The gripper's worm has a ball bearing at its motor end. At the far end it needs a support, which is this part.

The worm's tip is a hardened steel pivot, 5.97 mm across, from 86.5 to 96.5 mm above the tool face. The ball bearing's middle is at 46 mm and stands only a few minutes of tilt. The palm is two halves, each 12 mm thick, that meet in a plane through the worm's axis. Between them is the gear room, 5.8 mm deep in each half and open up to 97.5 mm; the halves can be pocketed deeper to hold your part. Toothed sectors of 25.5 mm radius swing about points 30.6 mm to each side of the worm, at 74.7 mm height. If one finger meets the work alone, the tip is pushed sideways with 460 N. Grease is present, and turning is slow. 1,500 a year.

At slow speed in grease, a plain bronze bearing is enough, and a ball bearing for this load would crowd the sectors. I mill a phosphor bronze block and ream it 6 mm. About 7 mm of bore carries the pivot, so 460 N gives 460 / (6 × 7) = 11 MPa.

The block is 17.9 mm long across the palm. It bridges the gear room and sits about 3 mm deep in a pocket in each half, so closing the palm locks it in without screws. Its section is 13.9 × 7.8 mm with 3.2 mm corners, which a milled pocket can match, and it clears the sectors by 2.9 mm.

In a 14 × 8 mm pocket it can shift 0.05 mm sideways and find the worm's line. With the pivot's own play, that tilts the ball bearing by about 5 minutes. Both mouths are countersunk, so it fits either way round.

The part in OpenSCAD (millimetres):

```openscad
// Worm tip bearing. The origin is the block's middle, 92 mm above the tool face; y runs along the worm, z across the palm.

$fn = 96;
eps = 0.01;

LEAD_IN = 0.4;
WORM_TIP_D = 6;
TIP_BEARING = [14, 8, 18];
TIP_BEARING_R = 3.2;
TIP_BEARING_PLAY = 0.1;  // the block finds the worm's line; at the end of this play the worm's ball bearing is tilted 5 minutes

module tip_bearing_outline(play = 0) {
    offset(r = TIP_BEARING_R)
        square([TIP_BEARING[0] - play - 2 * TIP_BEARING_R,
                TIP_BEARING[1] - 2 * play - 2 * TIP_BEARING_R], center = true);
}

// bore for the worm's tip, with a lead-in at both mouths
module tip_bore() {
    r = WORM_TIP_D / 2;
    mouth = TIP_BEARING[1] / 2 - TIP_BEARING_PLAY;
    rotate([90, 0, 0])
        rotate_extrude()
            polygon([
                [0, -mouth - eps],
                [r + LEAD_IN + eps, -mouth - eps],
                [r, -mouth + LEAD_IN],
                [r, mouth - LEAD_IN],
                [r + LEAD_IN + eps, mouth + eps],
                [0, mouth + eps]
            ]);
}

difference() {
    linear_extrude(height = TIP_BEARING[2] - TIP_BEARING_PLAY, center = true)
        tip_bearing_outline(TIP_BEARING_PLAY);
    tip_bore();
}
```
